- Lower half of the body shell of a 26 kg petrol-engined survey aircraft. Datum: x forward from the main axle, z up from the seam with the upper shell.
- The upper shell meets it at z 0, 172 mm wide outside. End bulkheads have their outer faces at x 800 and −358; inner frames at x −82, 270, 474 and 610 are cut to suit the shell.
- The undercarriage bolts against the belly at z −77: four M6, 32 mm fore and aft by 60 mm across, about x 0. Its backing plate inside is 88 mm wide on the belly and 120 mm wide from 4 mm up.
- Also through the belly: a camera at x 540 behind a 70 mm glass disc; a 15 mm steering shaft at x 767, raked 12°; four M4 on a 36 mm circle about x 764; two M4 at x 722, y ±26; a 5 mm vent hose at x 251, y −41.
- A key must reach a screw from the left at x 752, z −7.
- Rain and spilt petrol may not stand in any bay.
- 40 a year.

The shell is long, thin and open, and 40 a year will not pay for a hard mould, so it is vacuum-formed from ABS with a 1.6 mm wall, then routed and drilled. The ends are trimmed open for the bulkheads. Petrol crazes and cracks bare ABS, so the shell is painted inside and out, the edges of its holes included, with a two-pack paint that is proof against petrol; only the faces to be glued are masked.

The sides lean in by 6°, so the sheet lifts off its form. The lower corners have a 36 mm outside radius. That leaves the belly flat under the backing plate and about 0.8 mm between the corner and the plate's edge, where it reaches its full width.

A 60 mm camera opening leaves a 5 mm ledge all round for bonding the glass. The M6 holes are 7 mm and the M4 holes 5 mm, which takes up the tolerance of a formed part. The raked shaft gets 22 mm. Seven 5 mm drains serve the five bays, with at least one in each. A 6 mm hole in the left side admits the key.

The model, in build123d:

```python
"""Hull."""

import math
from build123d import *

BOND = 0.15  # glue line
SEAM = BOND / 2
POD_Z = 354  # the seam between hull and deck, at the widest line
POD_HALF, POD_DRAFT = 86, 6
DECK_RISE, DECK_R = 82, 34
HULL_DROP, HULL_R = 77, 36
POD_WALL = 1.6
POD_FRONT, POD_REAR = 800, -358  # outer faces of the firewalls
POD_BOTTOM = POD_Z - HULL_DROP
DRAIN_X, DRAIN_D = (-340, -94, 80, 225, 360, 486, 620), 5  # in the belly, under every bay
CAMERA_X = 540
WINDOW_D = 60
FILLER_X, FILLER_Z, FILLER_D = 256, 378, 16  # in the left side of the tank bay
GEAR_BOLTS = (32, 60)
STEER_X, RAKE = 767, 12  # at the belly; the axis meets the ground 15 ahead of the tyre, so the wheel trails
STEER_BOLTS, STEER_BOLTS_X = 36, 764
BELLY_SCREW = (722, 26)
TILLER_Z = 76
CROSS_SCREW_Z = -4.5
X = Vector(1, 0, 0)
Z = Vector(0, 0, 1)
CUT = Mode.SUBTRACT
ON_BASE = (Align.CENTER, Align.CENTER, Align.MIN)


def sin(a):
    return math.sin(math.radians(a))


def cos(a):
    return math.cos(math.radians(a))


def tan(a):
    return math.tan(math.radians(a))


def grid(a, b):
    """The four corners of an a x b pattern."""
    return [(i * a / 2, j * b / 2) for i in (-1, 1) for j in (-1, 1)]


def frame(origin, x=X, z=Z):
    return Location(Plane(origin, x_dir=x, z_dir=z))


def facing(origin, z):
    return Location(Plane(origin, z_dir=z))


def spot(place, *point):
    return (place * Pos(*point)).position


def heading(place, way):
    return spot(place, *way) - place.position


def boss(at, along, d, length, mode=Mode.ADD):
    """A cylinder from a point along a direction, as a feature of the open part."""
    with Locations(facing(at, along)):
        Cylinder(d / 2, length, align=ON_BASE, mode=mode)


def bore(at, along, d, length):
    boss(at, along, d, length, CUT)


def lines(*points):
    return [Edge.make_line(a, b) for a, b in zip(points, points[1:])]


def pod_points(side, inset=0.0, past=0.0, ease=0.0):
    """Half of the deck's (side 1) or hull's (-1) section: seam, start, middle and end of the corner, which is rounder by ease."""
    rise, r = (DECK_RISE, DECK_R + ease) if side > 0 else (HULL_DROP, HULL_R + ease)
    cy, cz = POD_HALF - (rise - r) * tan(POD_DRAFT) - r / cos(POD_DRAFT), rise - r
    corner = [(cy + (r - inset) * cos(a), side * (cz + (r - inset) * sin(a))) for a in (POD_DRAFT, 48, 90)]
    return [(POD_HALF - inset / cos(POD_DRAFT) + past * tan(POD_DRAFT), -side * past), *corner]


def pod_edges(side, inset=0.0, past=0.0, ease=0.0):
    left = pod_points(side, inset, past, ease)
    right = [(-y, z) for y, z in left]
    return [*lines(*left[:2]), Edge.make_three_point_arc(*left[1:]), *lines(left[3], right[3]), Edge.make_three_point_arc(*right[:0:-1]), *lines(right[1], right[0])]


def pod_half(side, inset, x0, x1, past=0.0):
    """Deck or hull as a solid, z from the seam; it runs past the seam by past."""
    y, z = pod_points(side, inset, past)[0]
    section = Face(Wire(pod_edges(side, inset, past) + lines((y, z), (-y, z))))
    return Solid.extrude(Plane.YZ.offset(x0) * section, X * (x1 - x0))


STEER_AXIS = Pos(STEER_X, 0, POD_BOTTOM) * Rot(0, -RAKE, 0)
SHAFT_HOLE = 22
STEER_SCREWS = [(STEER_BOLTS_X + STEER_BOLTS / 2 * cos(a), STEER_BOLTS / 2 * sin(a)) for a in range(45, 360, 90)]
BELLY_SCREWS = [(BELLY_SCREW[0], side * BELLY_SCREW[1]) for side in (-1, 1)]
VENT_AT = (251, -41)
KEY_HOLE, KEY_HOLE_D = spot(STEER_AXIS, 0, 0, TILLER_Z + CROSS_SCREW_Z), 6  # for a key to the tiller's screw


def pod_side(x, z):
    """On the pod's left side: x up along the wall, z outward."""
    lean = math.copysign(POD_DRAFT, z - POD_Z)
    return frame((x, POD_HALF - (z - POD_Z) * tan(lean), z), (0, -sin(lean), cos(lean)), (0, cos(lean), sin(lean)))


FILLER, KEY_PLUG = pod_side(FILLER_X, FILLER_Z), pod_side(KEY_HOLE.X, KEY_HOLE.Z)
SIDE_HOLES = {1: (FILLER, FILLER_D + 0.2), -1: (KEY_PLUG, KEY_HOLE_D)}


def circle(at, d):
    return Pos(*at) * Face(Wire.make_circle(d / 2))


def hull_cuts():
    """Camera window, steering shaft, gear bolts, the tank's vent and the bays' drains"""
    return [circle((CAMERA_X, 0), WINDOW_D), circle((STEER_X, 0), SHAFT_HOLE), circle(VENT_AT, 7), *(circle((x, 0), DRAIN_D) for x in DRAIN_X),
            *(circle(p, 7) for p in grid(*GEAR_BOLTS)), *(circle(p, 5) for p in STEER_SCREWS + BELLY_SCREWS)]


side = -1
cuts = hull_cuts()

with BuildPart() as part:
    add(pod_half(side, 0, POD_REAR, POD_FRONT, -SEAM))
    add(pod_half(side, POD_WALL, POD_REAR - 1, POD_FRONT + 1, 1), mode=CUT)
    extrude(cuts, amount=100, both=True, mode=CUT)
    place, d = SIDE_HOLES[side]
    bore(spot(place, 0, 0, 1) - Z * POD_Z, -heading(place, Z), d, 4)

result = part.part
```
